We need the grey face behind the visor of a toy robot's head, 100,000 a year. It also has to hold the visor in place.

Datum is the head's centre, with depths measured forward from the seam plane. The visor window is about 97 mm wide and 81 mm high. The visor's flange reaches some 2 mm beyond it all round, and its back lies on a half ellipsoid of 54.8 mm radius and 50 mm depth.

Four bosses for 2.2 mm screws face backwards at depth 10 mm, at x ±47.6, z 21.8 and x ±46, z −24.8. Six ribs of the rear shell come up behind the rim, to depth 8.5 mm.

A black eye plate is bonded in from behind. Its front follows an ellipsoid of 52.4 mm radius and 44.4 mm depth, and it shows through a goggle shape about 82 × 42 mm. The robot weighs up to 1 kg and will fall on its face.

The part is a face and a clamp at once, so I make it a bowl with a raised rim. The rim follows the visor's window and backs the flange, so four screws hold both pieces. A plain rim would keep the visor in but not clamp it: the ears land on their bosses while the rim is still 0.05 mm short of the flange, and the flange has another 0.05 mm to the shell in front, so the visor could rattle. The rim therefore has six pointed pips, one in front of each rib, which crush against the flange as the screws are tightened. They are 0.3 mm high, measured square to the rim, so 0.2 mm is left to crush once both gaps are closed. They point straight forward, the way the mould opens.

It is moulded in ABS, which bonds well to the eye plate and takes its colour from the pellets. The wall is 1.5 mm. The bowl's front has a radius of 54 mm and a depth of 46 mm, which puts the eye plate directly behind it and leaves about 4 mm to the visor at the middle.

The screw ears are 1.5 mm thick, from depth 8.5 to 10 mm, and flare into the wall. The back of the rim lies at 8.5 mm too, so in a fall the six ribs take the blow and the screws are spared. The goggle opening widens forward by 1° and shuts off on the core, so the mould needs no slide.

The model, in FreeCAD:

```python
"""Face mask. A bowl with the goggle opening; pips on its rim crush against the visor's flange and clamp it in the helmet."""

import math
import FreeCAD as App
import Part
from FreeCAD import Vector

THIN = 1.5
DRAFT = 1.0
THIN_CORNER = 0.75
NOSE = 0.3  # blunts the lips that would else run out to a feather edge
SMALL_D = 2.2
HEAD_R = 58
HEAD_DEPTH = 53.2
VISOR = [(0, 27.6), (9, 27.6), (14.5, 27.4), (17.5, 30), (21.5, 37), (25.5, 40.5), (30, 37.5), (39.5, 28), (46.5, 14), (49.3, 0), (46, -16), (37, -30), (22, -39.5), (0, -42.5)]
GOGGLE = [(0, 22.5), (20, 21), (34, 17.5), (40, 15.5), (41, 10), (41, -8), (40, -13.5), (34, -16.5), (23, -20.5), (17, -21), (13, -15.5), (9, -8), (5, -7), (0, -7)]
VISOR_BACK = 3.2
VISOR_FLANGE = 1.8
MASK_R, MASK_DEPTH, MASK_SEAT = 54, 46, 10
MASK_SCREWS = [(47.6, 21.8), (46, -24.8)]
PIPS, PIP_HIGH = [(29.2, 38.8), (33, -33), (11.1, -41.6)], 0.3  # in front of the rear shell's ribs; height square to the rim


def both(*spots):
    """The spots and their mirror images."""
    return [(s * u, v) for u, v in spots for s in (1, -1)]


def symmetric(half):
    """A whole outline from its right half."""
    return [*half, *((-u, v) for u, v in reversed(half) if u)]


def outline(corners, level, grow=0.0):
    """A closed wire at y = -level, one flowing curve inside the clockwise corners (x, z), moved outward by grow."""
    at = [Vector(x, -level, z) for x, z in corners]
    count = len(at)
    ways = [(at[(k + 1) % count] - at[k]).normalize() for k in range(count)]
    outs = [Vector(-w.z, 0, w.x) for w in ways]
    at = [p + (outs[k - 1] + outs[k]) * (grow / (1 + outs[k - 1].dot(outs[k]))) for k, p in enumerate(at)]
    points = [(at[k - 1] + p * 4 + at[(k + 1) % count]) * (1 / 6) for k, p in enumerate(at)]
    curve = Part.BSplineCurve()
    curve.interpolate(Points=points, PeriodicFlag=True, Parameters=[float(k) for k in range(count + 1)])
    return Part.Wire([curve.toShape()])


def prism(corners, start, end, grow=0.0, draft=DRAFT):
    """The outline drawn from level start to level end, narrowing by the draft (widening, if that is negative)."""
    slope = math.tan(math.radians(draft))
    wires = [outline(corners, level, grow - abs(level - start) * slope) for level in (start, end)]
    return Part.makeLoft(wires, True, True)


def dome(across, deep, wall=0.0):
    """Half of a flattened ball about the y axis, reaching a little past y = 0."""
    a, b = across - wall, deep - wall
    start = math.radians(-3 - wall / 4)
    # drawn on past the tip and cut there, so that it is level at the tip
    turns = [(math.pi / 2 - start) * k / 10 for k in range(21)]
    points = [Vector(0, -b * math.sin(start + t), -a * math.cos(start + t)) for t in turns]
    arc = Part.BSplineCurve()
    arc.interpolate(Points=points, Parameters=turns)
    arc.segment(turns[0], turns[10])
    tip, foot = Vector(0, -b, 0), Vector(0, points[0].y, 0)
    wire = Part.Wire([
        arc.toShape(),
        Part.LineSegment(tip, foot).toShape(),
        Part.LineSegment(foot, points[0]).toShape(),
    ])
    return Part.Face(wire).revolve(Vector(0, 0, 0), Vector(0, 1, 0), 360)


def helmet_dome(wall=0.0):
    return dome(HEAD_R, HEAD_DEPTH, wall)


def mask_dome(wall=0.0):
    return dome(MASK_R, MASK_DEPTH, wall)


def new_edges(shape, *parents):
    """The edges of shape that lie on no edge of its parents."""
    old = Part.makeCompound([e for p in parents for e in p.Edges if not e.Degenerated])
    found = []
    for e in shape.Edges:
        if e.Degenerated:
            continue
        # off the middle, where a seam may cross
        spot = e.valueAt(e.FirstParameter + 0.4 * (e.LastParameter - e.FirstParameter))
        if old.distToShape(Part.Vertex(spot))[0] > 1e-3:
            found.append(e)
    return found


def pip(x, z):
    """A pointed pip, rooted in the rim. It points forward, so that the mould lets it go."""
    wall, long = VISOR_BACK + 0.05 - PIP_HIGH, 1.6
    tip = (HEAD_DEPTH - wall) * math.sqrt(1 - (math.hypot(x, z) / (HEAD_R - wall)) ** 2)
    return Part.makeCone(0.4, 0, long, Vector(x, long - tip, z), Vector(0, -1, 0))


def ear(x, z):
    """A screw ear, flared into the wall."""
    corners = [Vector(u, v, 0) for u, v in symmetric([(8, -5.5), (1.6, 1.7)])]
    flare = Part.Face(Part.makePolygon(corners + corners[:1])).extrude(Vector(0, 0, THIN))
    body = Part.makeCylinder(2.4, THIN).fuse(flare).removeSplitter()
    body = body.cut(Part.makeCylinder(SMALL_D / 2 + 0.1, THIN))
    turn = App.Rotation(Vector(1, 0, 0), 90) * App.Rotation(Vector(0, 0, 1), math.degrees(math.atan2(z, x)) - 90)
    return body.transformed(App.Placement(Vector(x, -back, z), turn).toMatrix())


back, edge = MASK_SEAT - THIN, symmetric(VISOR)
mask = helmet_dome(VISOR_BACK + 0.05).common(prism(edge, back, 60, grow=VISOR_FLANGE + 0.1))
mask = mask.fuse([ear(*spot) for spot in both(*MASK_SCREWS)]).removeSplitter()

front = prism(edge, 15, 60, grow=-0.3, draft=-DRAFT).cut(mask_dome())
bowl = mask.cut(front)
mask = bowl.makeFillet(NOSE, new_edges(bowl, mask, front))

shaft, ball = prism(edge, back - 1, 60, grow=0.3), mask_dome(THIN)
room = shaft.common(ball)
room = room.makeFillet(THIN_CORNER, new_edges(room, shaft, ball))
mask = mask.cut(room)

mask = mask.cut(prism(symmetric(GOGGLE), 20, 55, draft=-DRAFT))
mask = mask.fuse([pip(*spot) for spot in both(*PIPS)])  # crush against the visor's flange

result = mask
Part.show(result)
```
